Drives the brush roller of a floor robot by belt. Distances are from the motor's mounting face, along its shaft, in mm.
- Shaft: 2 across, 1.5 over its flat; the flat runs from 1.8 to 7.2.
- Belt: toothed, S1.5M, 4 wide, running from 3.1 to 7.1. It is closed and does not stretch.
- Roller pulley: 50 teeth, 35.6 away, already in place with the belt on it when this part is fitted. It has one flange, on the motor's side of the belt.
- The motor turns at 6,800 rpm unloaded; the roller should then do 1,600 to 1,700.
- Stall torque 0.04 N·m.
- Free space from 1.6 to 8.8, 8.8 across at the outer end.
- The belt must not wander off either way, and the part must stay on without a screw.
- One per robot, 50,000 a year.

Speed fixes the tooth count: 50/12 turns 6,800 rpm into 1,630. Twelve teeth make a pulley only 5.3 mm across, with 1.1 mm of wall between tooth gap and bore.

Stalled, the belt pulls with 0.04/0.00286 = 14 N. About five teeth share it, under 3 N each, so moulded acetal is strong enough and runs quietly.

The roller pulley already stops the belt on the motor's side. This one needs a flange only on the outer side, and the belt is then held between the two. The flange is 7.3 mm across and 0.8 mm thick. The belt is threaded round first, and the pulley slides through it on to the shaft.

The D-shaped bore is 0.04 mm smaller than the shaft and its flat. The flat carries the torque and the press fit keeps the pulley on. It is 5.4 mm long and 4.6 mm of that is toothed, a little more than the belt's width.

The part in FreeCAD (millimetres):

```python
"""Motor pulley. z = 0 is its end toward the motor, 2.7 from the motor's mounting face, and z runs outward along the shaft.
Its flange stands outboard of the belt, and the roller pulley's inboard."""

import FreeCAD as App
import Part
from FreeCAD import Vector
from math import pi, radians, tan

DRAFT = 0.6
MOTOR_SHAFT = 2
MOTOR_FLAT = 1.5
BELT_PITCH = 1.5
PULLEY_TEETH = (12, 50)
PULLEY_R = [n * BELT_PITCH / (2 * pi) - 0.2 for n in PULLEY_TEETH]


def dee(d, over_flat, height):
    """A shaft or bore with one flat."""
    flat = Part.makeBox(d, 2 * d, height, Vector(over_flat - d / 2, -d, 0))
    return Part.makeCylinder(d / 2, height).cut(flat)


def pulley_teeth(count, r, height):
    groove = Part.makeCylinder(0.95 / 2, height, Vector(r - 0.1, 0, 0))
    grooves = [groove.rotated(Vector(0, 0, 0), Vector(0, 0, 1), 360 * k / count) for k in range(count)]
    return Part.makeCylinder(r, height).cut(grooves)


teeth = pulley_teeth(PULLEY_TEETH[0], PULLEY_R[0], 4.6)
flange_r = PULLEY_R[0] + 1
flange_h = 5.4 - 4.6
flange = Part.makeCone(flange_r, flange_r - flange_h * tan(radians(DRAFT)), flange_h, Vector(0, 0, 4.6))
bore = dee(MOTOR_SHAFT - 0.04, MOTOR_FLAT - 0.04, 5.4)

result = teeth.fuse(flange).removeSplitter().cut(bore).removeSplitter()
Part.show(result)
```
